Where a bow plane's 50 mm stainless shaft leaves the hull of an underwater vehicle, it needs a bearing that runs in sea water without grease. The bearing's seat is a 70 mm bore through a block 60 mm thick, with four M6 threads on a radius of 49 mm in the block's outer face.

From that face outward there are 31 mm to the turning plane, and the opening in the skin is 124 mm wide. A 66 mm collar on the shaft runs against the bearing's inner end and must come out through the bore once the bearing is off. The shaft swings slowly through 115 degrees with up to 8.4 kN across it. Warm decks and near-freezing water both occur. Six a year.

Acetal runs on stainless with water as its only lubricant, and it can be turned from rod. It also swells in water and shrinks in the cold, so I bore it to 50.35 mm: 0.1 mm to run and 0.25 mm for those changes.

The bush fills the block's 60 mm and goes on through a 24 mm flange, so the shaft is held over 84 mm. 8.4 kN / (50 × 84) is 2 MPa on average, with more at the outer edge. The thick flange also brings the support nearer to the plane and still leaves it 7 mm.

The flange is 120 mm in diameter and passes the opening in the skin. Its four M6 screws are countersunk, clear of the plane. The body is 69.9 mm, a slip fit, so that bush, shaft and collar can all be drawn from outside.

The part in CadQuery (millimetres):

```python
"""Plane bush."""

import cadquery as cq

BUSH_PLAY = 0.25
BOW_STOCK = 50
BOW_CARRIER = (765, 825)
CLEARANCE = {3: 3.4, 4: 4.5, 5: 5.5, 6: 6.6, 8: 9, 10: 11, 12: 13.5, 20: 22}
SUNK_HEAD = 2.24
SUNK_DEPTH = 0.2

BUSH_BOLTS = 49

length, flange = BOW_CARRIER[1] - BOW_CARRIER[0], 24
lead = 0.5
body_r, flange_r = 69.9 / 2, 120 / 2
bore_r = (BOW_STOCK + 0.1 + BUSH_PLAY) / 2

# half section of (radius, z) points, with a lead-in chamfer on each outer corner
outside = [
    (body_r - lead, -length),
    (body_r, -length + lead),
    (body_r, 0),
    (flange_r - lead, 0),
    (flange_r, lead),
    (flange_r, flange - lead),
    (flange_r - lead, flange),
]
inside = [
    (bore_r + lead, -length),
    (bore_r, -length + lead),
    (bore_r, flange - lead),
    (bore_r + lead, flange),
]

# clearance holes for M6 screws, countersunk for ISO 10642
result = (
    cq.Workplane("XZ")
    .polyline(outside + inside[::-1])
    .close()
    .revolve(360, (0, 0), (0, 1))
    .faces(">Z")
    .workplane(origin=(0, 0, flange))
    .polarArray(BUSH_BOLTS, 45, 360, 4)
    .cskHole(CLEARANCE[6], round(SUNK_HEAD * 6 + 2 * SUNK_DEPTH, 2), 90)
)
```
